A robot's encoder batteries sit behind a flat steel cover on the side of its cast-iron base, and grinding dust must stay out (IP50) although the cover comes off whenever the cells are changed. The base has a 76 × 60 mm window with 10 mm corners, surrounded by a rebate 86 × 70 mm over all, 2 mm deep, with 15 mm corners; four M5 screws on 90 × 74 mm pull the cover down until it bears on the iron round the rebate. We need 300 seals a year for this joint.

Because the cover stops on the iron, the rebate's depth sets the squeeze, not the fitter's hand. A soft foam 3 mm thick is pressed to 2 mm, a third of its height. That takes up small faults in the sheet without bowing the cover between its screws.

The ring is cut from sheet with a steel-rule die, a cheap tool that suits a flat outline. It measures 85.4 × 69.4 mm outside, 0.3 mm inside the rebate all round, so it drops in without buckling. The inner edge follows the window, which leaves a band 4.7 mm wide and keeps the opening clear for the batteries.

The screws lie outside the ring, so it needs no holes.

The part in build123d (millimetres):

```python
"""Hatch gasket."""

import math
from build123d import *

UP = Rot(0, 0, 0)


def polar(r, angle, about=(0, 0)):
    return about[0] + r * math.cos(math.radians(angle)), about[1] + r * math.sin(math.radians(angle))


def both(v):
    return -v, v


def joined(runs):
    edges = []
    for run, after in zip(runs, runs[1:] + runs[:1]):
        if len(run) == 3:
            edges.append(Edge.make_three_point_arc(*run))
        edges.append(Edge.make_line(run[-1], after[0]))
    return Wire(edges)


def band(circles, inset=0):
    """A wire drawn anticlockwise round circles (x, y, r), as a belt lies; a negative r is a hollow."""
    circles, runs = [(x, y, r - inset) for x, y, r in circles], []
    if len(circles) == 1:
        return Wire.make_circle(circles[0][2], Plane((*circles[0][:2], 0)))
    normals = [math.degrees(math.atan2(b[1] - a[1], b[0] - a[0]) - math.acos((a[2] - b[2]) / math.dist(a[:2], b[:2]))) for a, b in zip(circles, circles[1:] + circles[:1])]
    for (x, y, r), start, end in zip(circles, normals[-1:] + normals, normals):
        sweep = (end - start) % 360 if r > 0 else -((start - end) % 360)
        runs.append([Vector(polar(r, start + f * sweep, (x, y))) for f in ((0, 0.5, 1) if r else (0,))])
    return joined(runs)


def pad(xs, ys, r):
    """The four corner circles of a rounded rectangle."""
    return [(xs[0] + r, ys[0] + r, r), (xs[1] - r, ys[0] + r, r), (xs[1] - r, ys[1] - r, r), (xs[0] + r, ys[1] - r, r)]


def oblong(size, r):
    return pad(both(size[0] / 2), both(size[1] / 2), r)


def prism(wire, z0, z1, at=UP):
    return Solid.extrude(Face(wire), (0, 0, z1 - z0)).moved(at * Pos(0, 0, z0))


HATCH_WINDOW = (76, 60)
REBATE_W = 5
GASKET_T = 3


def rebate(opening, play=0):
    return oblong([v + 2 * (REBATE_W - play) for v in opening], 10 + REBATE_W - play)


def window(size, place, z0, z1, r=10):
    return prism(band(oblong(size, r)), z0, z1, place)


opening = HATCH_WINDOW

with BuildPart() as seal:
    add(prism(band(rebate(opening, 0.3)), 0, GASKET_T))
    add(window(opening, UP, 0, GASKET_T), mode=Mode.SUBTRACT)

result = seal.part
```
